Gas that leaves a vacuum pump's relief valve may contain hydrogen. This piece collects it, mixes it with nitrogen and passes it to an exhaust hose.

It clamps on the valve's KF40 flange: 55 mm outside, 15 degree back, 41.2 mm recess for the centring ring. The clamp leaves a 47 mm opening round the body for the first 6 mm above the joint face. The valve's cap is 34 mm across and ends level with that face; six vents open in it on a 16 mm circle. Its 9 mm guide stands 11 mm up, and the stem reaches 14 mm when the valve is open.

On top, on the axis, goes an R1/4 male elbow. From the side comes a nitrogen valve with an R1/8 male thread, its axis 20 mm above the joint face. Pressure stays under 0.25 bar. The hood is taken off to clean the valve. We build 1,200 a year.

Everything but the side port lies on one axis, so the hood is turned from 56 mm bar. It is 304L, which stands the moist process gas.

The KF40 face has its standard rim and recess. Above it the body is 44 mm, which passes through the clamp. The chamber starts at 38 mm, wide enough for the 34 mm cap and its vents, and narrows to 24 mm at 10 mm up. That leaves a 10 mm wall where the R1/8 thread goes in.

The nitrogen enters at 20 mm, above the open valve's stem and below the outlet, so both gases meet before they leave. The R1/4 thread takes the last 9 mm of the 36 mm height. Pressure asks nothing of these walls.

The part in CadQuery (millimetres):

```python
"""Exhaust hood."""

from math import radians, tan
import cadquery as cq

PIPE_8, PIPE_4 = 9.73, 13.16  # R1/8 and R1/4 pipe threads, which taper and seal on PTFE tape: drawn parallel


def kf_back(flange_d, tube_d):
    """Height of the 15 degree back of a KF flange."""
    return (flange_d - tube_d) / 2 * tan(radians(15))


KF_RECESS = 2.5
KF_RIM = 3
HOOD_D = 44
HOOD_PORT = 20

outside = [
    (55 / 2, 0),
    (55 / 2, KF_RIM),
    (HOOD_D / 2, KF_RIM + kf_back(55, HOOD_D)),
    (HOOD_D / 2, 33),
    (38 / 2, 36),
]
inside = [
    (41.2 / 2, 0),
    (41.2 / 2, KF_RECESS),
    (38 / 2, KF_RECESS),
    (38 / 2, 10),
    (24 / 2, 10),
    (24 / 2, 27),
    (PIPE_4 / 2, 27),
    (PIPE_4 / 2, 36),
]

body = cq.Workplane("XZ").polyline(outside + inside[::-1]).close().revolve(360, (0, 0), (0, 1))

port = cq.Workplane("YZ", origin=(HOOD_D / 2, 0, HOOD_PORT)).circle(PIPE_8 / 2).extrude(-12)

result = body.cut(port)
```
